- Cross wall in a survey drone's pod, between the battery bay and the camera bay. It keeps two lengthwise frames upright and the shells in shape.
- Datum: the pod's centre line at the seam between its upper and lower shells.
- Shell inside at this station: 132.7 half width at the seam and 88 deep below it, a superellipse of exponent 2.8. Above the seam the sides are nearly upright.
- Frames: 4 thick, centred 76 each side, top edge at +36. Each is slotted from below up to the seam.
- Seam strips: 6 thick, centred on the seam, reaching 14 in from the shell.
- An 11 mm battery lead crosses overhead, its centre at +44. A 3.5 mm lead passes at 96 to the right, 16 below the seam.
- Load: at touch-down the 4.1 kg of batteries ahead weigh 370 N on the frames.
- 60 a year, indoors in the pod, -10 to 40 °C.

The batteries' weight goes down the frames, so this wall only has to hold them square. Birch plywood, 4 mm, laser-cut, is stiff enough and bonds well to the frames.

The outline follows the shell with a gap of 0.1 and stops level with the frames at +36, which leaves 2.5 mm under the battery lead. Two slots, 4.2 wide, run from the top edge down to the seam. They cross the frames' own slots there, so the wall slides up from below and sets the frames' spacing without a jig. Notches at the seam let the strips run through.

A window of 110 x 64 in the middle takes out wood that carries little. The 3.5 mm lead has a window of 22 x 24, centred at 99 and 24 below the seam. I repeat it on the left, so the piece is symmetric and either face can go forward.

The part in FreeCAD (millimetres):

```python
"""Bay bulkhead."""

import math
import FreeCAD as App
import Part
from FreeCAD import Vector

BOND = 0.1  # glue line
SEAM = 0.09  # each skin and shell stops this short of its parting plane
PLY = 4  # frames, bulkheads and loaded ribs
THICK_PLY = 6  # main webs, the ribs at the joints and the bolts, firewall and longerons
NOSE_Y, POD_END = -815, 335
POD_WALL = 1.1
POD_HALF, POD_HALF_END, WIDEST_Y = 134, 106, -470
POD_TOP, POD_TOP_END, CROWN_Y = 153, 146, -150
POD_BELLY, POD_BELLY_END, BELLY_Y = 96, 86, (-300, 180)
POD_FULLNESS = (2.2, 3)  # of the section, at the nose and from the crown aft
DRAFT = 1.5
FRAME_X = 76
LONGERON_W = 14


def solve(rising, low, high):
    """Where a rising function is zero."""
    for _ in range(26):
        middle = (low + high) / 2
        low, high = (low, middle) if rising(middle) > 0 else (middle, high)
    return (low + high) / 2


def outline(*runs):
    """A face bounded by runs of points: arcs through each run, and straight lines from run to run."""
    runs, edges = [[Vector(x, -PLY / 2, z) for x, z in run] for run in runs], []
    for run, after in zip(runs, runs[1:] + runs[:1]):
        for a, b, c in zip(run[::2], run[1::2], run[2::2]):
            straight = b.distanceToLine(a, c - a) < 0.015
            edges.append((Part.LineSegment(a, c) if straight else Part.Arc(a, b, c)).toShape())
        if (run[-1] - after[0]).Length > 1e-6:
            edges.append(Part.LineSegment(run[-1], after[0]).toShape())
    return Part.Face(Part.Wire(edges))


def patch(u, v):
    """A block through the plate, between two x and two z."""
    return Part.makeBox(max(u) - min(u), 2 * PLY, max(v) - min(v), Vector(min(u), -PLY, min(v)))


def pod_row(y):
    """Half width, height above and depth below the seam, and fullness of the pod at y."""
    def nose(full_y):
        return math.sqrt(max(1 - (max(full_y - y, 0) / (full_y - NOSE_Y)) ** 2, 0))

    def run_out(from_y):
        return (max(y - from_y, 0) / (POD_END - from_y)) ** 2

    grown = min((y - NOSE_Y) / (CROWN_Y - NOSE_Y), 1)
    return (POD_HALF * nose(WIDEST_Y) - (POD_HALF - POD_HALF_END) * run_out(WIDEST_Y),
            POD_TOP * nose(CROWN_Y) - (POD_TOP - POD_TOP_END) * run_out(CROWN_Y),
            POD_BELLY * nose(BELLY_Y[0]) - (POD_BELLY - POD_BELLY_END) * run_out(BELLY_Y[1]),
            POD_FULLNESS[0] + (POD_FULLNESS[1] - POD_FULLNESS[0]) * grown * (2 - grown))


def oval(turn, fullness):
    """A point of the unit superellipse."""
    c, s = math.cos(turn), math.sin(turn)
    r = (abs(c) ** fullness + abs(s) ** fullness) ** (-1 / fullness)
    return r * c, r * s


def pod_face(y, turn, side):
    """A point outside on the upper (1) or lower (-1) shell, and its normal; turn runs from 0 at the right seam to pi at the left."""
    def point(y, turn):
        half, top, belly, fullness = pod_row(y)
        u, v = oval(turn, fullness)
        high = v * (top if side > 0 else belly)
        return (half - high * math.tan(math.radians(DRAFT))) * u, high + SEAM

    (x, z), (xa, za), (xb, zb) = point(y, turn), point(y + 1e-4, turn), point(y, turn + 1e-5)
    normal = (1e-4 * (zb - z), (za - z) * (xb - x) - (xa - x) * (zb - z), -side * 1e-4 * (xb - x))
    size = math.hypot(*normal)
    return (x, y, side * z), [n / size for n in normal]


def pod_point(y, turn, side, depth):
    """The point at depth under the shell's outside, in the cross section at y."""
    def sunk(start):
        point, normal = pod_face(start, turn, side)
        return [p - depth * n for p, n in zip(point, normal)]

    x, _, z = sunk(solve(lambda start: sunk(start)[1] - y, max(y - depth, NOSE_Y + 0.01), y + depth))
    return x, y, z


def pod_turn(y, z, side, depth):
    return solve(lambda turn: side * (pod_point(y, turn, side, depth)[2] - z), 0, math.pi / 2)


def pod_x(y, z, depth):
    side = 1 if z > 0 else -1
    return pod_point(y, pod_turn(y, z, side, depth), side, depth)[0]


LINING = POD_WALL + BOND
FRAME_FACE = FRAME_X - PLY / 2
SLOT = (FRAME_FACE - BOND, FRAME_FACE + PLY + BOND)


def pod_outline(y, thick, top):
    """The inside of the pod round a plate at y, level at top."""
    faces = (y - thick / 2, y + thick / 2)
    face = min(faces, key=lambda end: pod_row(end)[0] + pod_row(end)[2])

    def run(side, last):
        return [min((pod_point(end, last * k / 18, side, LINING)[::2] for end in faces), key=lambda p: math.hypot(*p)) for k in range(19)]

    low = run(-1, math.pi / 2)[::-1]
    high = run(1, pod_turn(face, top, 1, LINING))
    right = [low[:-1] + [(low[-1][0], 0)], [(low[-1][0], 0)] + high[1:]]
    right[0][0] = (0, right[0][0][1])
    return outline(*right, *[[(-x, z) for x, z in points[::-1]] for points in right[::-1]])


def longeron_edge(y):
    return min(pod_x(y, side * THICK_PLY / 2, LINING + BOND / 2) for side in (-1, 1))


windows = [(0, -18, 110, 64), (-99, -24, 22, 24), (99, -24, 22, 24)]

y, top = -488, 36  # station, top
piece = pod_outline(y, PLY, top).extrude(Vector(0, PLY, 0))
notch = min(longeron_edge(y + way * PLY / 2) for way in (-1, 1)) - LONGERON_W - BOND
for way in (-1, 1):
    piece = piece.cut(patch([way * x for x in SLOT], (-BOND, 200)))
    piece = piece.cut(patch((way * notch, way * 200), (-THICK_PLY / 2 - BOND, THICK_PLY / 2 + BOND)))
for x, z, width, height in windows:
    window = patch((x - width / 2, x + width / 2), (z - height / 2, z + height / 2))
    corners = [e for e in window.Edges if e.BoundBox.YLength > PLY]
    piece = piece.cut(window.makeFillet(min(width, height, 36) / 2.4, corners))

result = piece
Part.show(result)
```
